The camera pod of an ROV is held from behind and stands in an oval opening of the nose, larger than the pod. A part is needed that centres the pod's front there and covers most of the gap. All positions are from the camera's axis.

- Opening: an ellipse, 47 mm wide and 54 mm high, with a flat ledge behind it.
- Threads for M2 screws in the ledge: 9.5 mm to either side, 20.5 mm up and down.
- Pod: 34 mm across where it passes. In front it has a 37 mm ring, whose back lies 2.2 mm ahead of the ledge.
- The pod goes in from the front, after this part.
- Knocks and salt water; no lasting load.
- 40 a year.

Only 2.2 mm is free between the ledge and the pod's front ring, so the part is a flat plate 2 mm thick. Laser-cut 5052 needs no tool and stands salt water; tumbling takes off the burr and anodising finishes it.

A 34.3 mm hole leaves 0.15 mm round the pod, which centres it yet lets it slide in from the front. The pod's 37 mm ring then hides the edge of the hole. At top and bottom the outline follows the ellipse with 0.3 mm or more to spare, where the four 2.4 mm screw holes need the metal. The sides are straight and 38.5 mm apart, which leaves a web of 2.1 mm beside the hole.

CAD program (CadQuery, mm):

```python
"""Camera plate. Centres the camera in the nose's opening."""

import cadquery as cq

SIDES = (1, -1)  # port, starboard
CAMERA_OPENING = (47, 54)
CAMERA_PLATE_W = 38.5
CAMERA_PLATE_T = 2
CAMERA_SCREWS = (19, 41)
BEZEL_D = 34

CAMERA_HOLES = [(a * CAMERA_SCREWS[0] / 2, b * CAMERA_SCREWS[1] / 2) for a in SIDES for b in SIDES]

half, tall = CAMERA_PLATE_W / 2, CAMERA_OPENING[1] / 2 - 0.4
thick = CAMERA_PLATE_T

outline = (
    cq.Workplane("XY")
    .moveTo(half, -14)
    .lineTo(half, 14)
    .threePointArc((0, tall), (-half, 14))
    .lineTo(-half, -14)
    .threePointArc((0, -tall), (half, -14))
    .close()
    .extrude(thick)
)
bezel = cq.Workplane("XY").circle(BEZEL_D / 2 + 0.15).extrude(thick)
screws = cq.Workplane("XY").pushPoints(CAMERA_HOLES).circle(1.2).extrude(thick)

result = outline.cut(bezel).cut(screws)
```
